- Takes the lower tip of a disposable chromatography column and leads its outflow away.
- Datum: the column's axis on the upper face of a 2 mm base sheet; z up.
- Column tip: male Luer slip, ISO 80369-7, pressed down with 35 N. The socket's mouth is at z = 24.
- Outlet: 1/8 inch tube with a 1/4-28 flat-bottom nut, 9.5 mm in diameter, leaving to the rear.
- The base has a 5.5 mm hole on the axis and is open below.
- A plastic cover lies over the base from z = 14.5 to 17, with a 24.5 mm hole on the axis. It must lift off while this part stays in place, and little of the hole may stay open.
- Inside: 20.7 bar of hexane, acetone, alcohols, acetonitrile or dichloromethane.
- 1,000 a year.

Everything here lies round one axis except the outlet, so I turn it from 316 bar, which bears all the listed solvents. The side port and the flats follow on the mill.

The Luer socket is 9 mm deep with a 4.29 mm mouth and a 6% taper. Its neck is 6.5 mm outside, leaving 1.1 mm of wall at the mouth. Hoop stress there is 2.07 x 2.15 / 1.1 = 4 MPa.

A 2 mm bore leads down to the port, whose axis is 8 mm above the base. The tube nut then tops out at 12.75 mm, clear of the cover. A 24 mm flange fills the cover's hole with 0.25 mm all round, and since nothing above it is wider, the cover lifts off over it. Below the flange the body is 20 mm, with flats 17 mm across for a spanner. An M5 stud, 8 mm long, passes through the base to a nut.

CAD program (CadQuery, mm):

```python
"""Column seat."""

from math import radians, tan
import cadquery as cq

PITCH = {3: 0.5, 4: 0.7, 5: 0.8, 6: 1, 6.35: 0.907, 8: 1.25, 10: 1, 12: 1, 14: 1, 16: 1.5, 20: 1, 30: 1.5}
BASE_Z = 12
FOOT_Z = 29
PORT_D, PORT_CORE, PORT_THREAD, PORT_DEPTH, BORE = 6.35, 5.5, 6, 8, 2  # 1/4-28 flat-bottom port
LUER_MOUTH = 4.29
LUER_TAPER = 0.06
LUER_L = 9
SEAT_Z = 36
SEAT_PORT = (0, 10, 8)


def port(origin, bore, reach):
    """A 1/4-28 flat-bottom port and the passage under it."""
    plane = cq.Workplane("XZ", origin=origin)
    return (
        plane.circle(PORT_D / 2).extrude(PORT_THREAD)
        .union(plane.circle(PORT_CORE / 2).extrude(PORT_DEPTH))
        .union(plane.circle(bore / 2).extrude(reach))
    )


def turned(profile):
    """Revolves a list of (diameter, z), from axis to axis, about the z axis."""
    points = [(d / 2, z) for d, z in profile]
    return cq.Workplane("XZ").polyline(points).close().revolve(360, (0, 0, 0), (0, 1, 0))


def stud(d, length):
    """The profile of a thread from its tip to its shoulder at z = 0, with chamfer and relief."""
    core, relief = round(d - 1.3 * PITCH[d], 1), round(max(1.5, 1.6 * PITCH[d]), 1)
    return [(core, -length), (d, -length + (d - core) / 2), (d, -relief), (core, -relief), (core, 0)]


lid, mouth = FOOT_Z - BASE_Z, SEAT_Z - BASE_Z
body = turned([
    (0, -8), *stud(5, 8), (20, 0), (20, lid - 3), (24, lid - 3),
    (24, lid + 2), (6.5, lid + 2), (6.5, mouth), (0, mouth),
])

across = 17
flats = (
    cq.Workplane("XY")
    .pushPoints([(-across / 2 - 10, 0), (across / 2 + 10, 0)])
    .rect(20, 60)
    .extrude(lid - 3)
)

bore_end = SEAT_PORT[2] - 1
bore = turned([(0, bore_end - BORE / 2 / tan(radians(70))), (BORE, bore_end), (BORE, mouth), (0, mouth)])

luer_socket = turned([
    (0, mouth - LUER_L), (LUER_MOUTH - LUER_TAPER * LUER_L, mouth - LUER_L), (LUER_MOUTH, mouth), (0, mouth),
])

result = body.cut(flats).cut(bore).cut(luer_socket).cut(port(SEAT_PORT, BORE, 10))
```
